Each elevon of a small drone turns on a 2 mm ground carbon rod. Four of these parts, glued into the elevon, ride on the rod; with two elevons that is 1,600 a year.

Datum: the rod's axis; distances aft and up.
- The elevon is a wooden wedge, 6 mm thick at the axis and 1.2 mm at 37 mm aft. It begins 1.3 mm aft.
- Each part enters a pocket from below, 2.2 mm wide, which ends 14.1 mm aft and leaves 1 mm of wood on top.
- Fixed eyes on the wing stand beside it on the same rod. All eight eyes are threaded on the rod, which is waxed, and only then glued in.
- The elevon turns 20 degrees each way, with little play.
- If the servo stalls at the end of its travel, its rod pushes with 126 N, and the two middle parts share it.
- No lubrication; dust and damp.

Half of 126 N is 63 N on an eye. In a plate 2 mm thick, the countersinks leave about 1.45 mm of land on the rod: 63 / (2 × 1.45) is about 22 MPa. Phenolic laminate bears that, runs dry on carbon and is hardly affected by damp.

The outline is laser-cut. A laser's edge is too rough and tapered for a bearing, so the eye is drilled and reamed to 2.05 mm in a jig. Both mouths are opened to 2.6 mm, which helps the parts thread onto the rod.

The eye's outside radius is 2.2 mm, so nearly 1.2 mm of material surrounds the rod within the elevon's depth.

The shank runs back to 13 mm and tapers with the wedge. Its upper edge lies 0.15 mm under the pocket's roof, which leaves a glue line. The roof can't hold four eyes in line within the bore's 0.05 mm of play; the rod does that while the glue sets. Below, it stays 0.7 mm inside the elevon's surface.

CAD program (CadQuery, mm):

```python
"""Hinge knuckle."""

import cadquery as cq

GLUE = 0.15
UPPER, LOWER = 1, -1
SKIN = 0.6
ELEVON_CHORD = 37
HINGE_HEIGHT = 6
EDGE_THICK = 2 * SKIN
ELEVON_FRONT = 1.3
HINGE_BORE = 2.05
EYE_MOUTH = 2.6
TAB_THICK = 2
TAB_RADIUS = 2.2
KNUCKLE_ROOT, ELEVON_ROOF = 13, 1  # the elevon's pockets are cut from beneath


def wedge(v):
    """Half the elevon's thickness, v aft of the rod's axis."""
    return (HINGE_HEIGHT - (HINGE_HEIGHT - EDGE_THICK) * v / ELEVON_CHORD) / 2


low, high = ([(v, side * wedge(v) - depth) for v in (ELEVON_FRONT, KNUCKLE_ROOT)] for side, depth in ((LOWER, -0.7), (UPPER, ELEVON_ROOF + GLUE)))
knuckle = (
    cq.Workplane("YZ")
    .circle(TAB_RADIUS)
    .extrude(TAB_THICK / 2, both=True)
    .polyline([(0, -TAB_RADIUS), *low, *high[::-1], (0, high[0][1])])
    .close()
    .extrude(TAB_THICK / 2, both=True)
)
for side in (">X", "<X"):
    knuckle = knuckle.faces(side).workplane(origin=(0, 0, 0)).cskHole(HINGE_BORE, EYE_MOUTH, 90)

result = knuckle
```
